A small steel gear in the polishing head hangs on an upright pin and would otherwise rub on the pin's head. Please design what goes between them.

Datum: the top of the pin's head, which is 30 mm across. The pin's shank is 19.95 mm. The gear has a 23 mm bore and solid metal out to 46 mm. From head to ceiling there are 50 mm for the gear, which is 47.7 mm long, and your piece. The gear needs 0.3 mm of float.

It turns at about 950 rpm, weighs 0.7 kg and has straight teeth, so only its weight bears down. The head is filled with gear oil above this level. Another gear, 114 mm across, turns 81 mm away from the pin. 60 a year.

Steel gear on steel pin head would scuff at 950 rpm, so I put a phosphor bronze washer between them. The load is tiny: 7 N on the ring between the 23 mm bore and the 30 mm head is about 0.02 MPa, and everything stands in oil.

The height left over is 50 - 47.7 - 0.3 = 2 mm, a common sheet thickness. That lets me cut the washer by laser and tumble off the burrs, with no turning.

The 20.5 mm bore is loose on the pin, so the washer can turn with either side. I make it 32 mm outside, which covers the pin's head with 1 mm to spare all round and stays 8 mm clear of the neighbouring gear.

The model, in FreeCAD:

```python
"""Planet thrust washer."""

import FreeCAD as App
import Part
from FreeCAD import Vector

WASHER_T = 2
PLANET_PIN = 20
PIN_HEAD = (30, 4)
outside = PIN_HEAD[0] + 2
inside = PLANET_PIN + 0.5
length = WASHER_T

washer = Part.makeCylinder(outside / 2, length)
bore = Part.makeCylinder(inside / 2, length)

result = washer.cut(bore)
Part.show(result)
```
